Cranes pick up the transformer full of oil, by four lugs on its 6 mm cover. Their centres are 108 mm either side of the cover's middle and 505 mm either way along it.

Hooks and shackles need a 42 mm round opening, centred 55 mm above the cover. The slings lead toward a hook over the middle, so the pull leans chiefly along the tank.

The filled unit weighs up to 2,300 kg. It is stiff, and with slings of slightly unequal length two lugs may carry everything: 2,300 x 9.81 / 2 = 11.3 kN upward on each. The lugs stay on the transformer for life, out in the rain. We build 600 transformers a year, which makes 2,400 lugs.

With 11.3 kN on one lug, the hook could tear out through the top. The plate is 10 mm thick and 88 mm high, which leaves 12 mm above the 42 mm hole. The two shear planes there carry 11,300 / (2 x 12 x 10) = 47 MPa. S355 yields in shear at about 205 MPa, so there is a factor of four. Beside the hole 19 mm remains on each side, at 30 MPa.

The lug stands with its 80 mm width along the tank. The slings lean mostly that way and so bend it edgewise, where its section modulus is eight times what it is across the 10 mm thickness. The full width also gives a long weld on the thin cover.

The foot is still weaker than the top. With slings 30 degrees off plumb, the hole is also pulled sideways by 11.3 x tan 30° = 6.5 kN, which is 6.4 kN along the tank and 1.4 kN across it. On a lever of 55 mm these bend the foot by 33 and 56 MPa, and the upward pull adds 14 MPa. That makes 103 MPa where S355 yields at 355 MPa, a factor of 3.4. The 6 mm cover beside the weld takes the same moments, and the upward pull bends it too, so it gives first. These sums don't cover it: lift the first filled unit just off the floor by two diagonally opposite lugs, with the slings 30 degrees off plumb, and see that the cover keeps no set.

The upper corners are rounded by 32 mm, so the outline follows the hole and leaves no corner to catch a sling.

It is a flat profile, laser-cut, tumbled to take off the sharp edges, welded on and painted with the cover.

CAD program (build123d, mm):

```python
"""Lifting lug."""

from build123d import *

lug_width = 80
lug_height = 88
lug_t = 10
lug_hole = 42
lug_hole_z = 55


def outline(corners, plane=Plane.XZ):
    """A closed outline through (u, v) corners; a third number rounds that corner."""
    with BuildSketch(plane) as sketch:
        with BuildLine():
            Polyline(*[c[:2] for c in corners], close=True)
        make_face()
        for u, v, radius in (c for c in corners if len(c) == 3):
            fillet(sketch.vertices().sort_by_distance((u, v, 0))[0], radius)
    return sketch.sketch


half = lug_width / 2
with BuildPart() as lug:
    extrude(outline([(-half, 0), (half, 0), (half, lug_height, 32), (-half, lug_height, 32)], Plane.YZ), lug_t / 2, both=True)
    with Locations(Plane.YZ), Locations((0, lug_hole_z)):
        Hole(lug_hole / 2)

result = lug.part
```
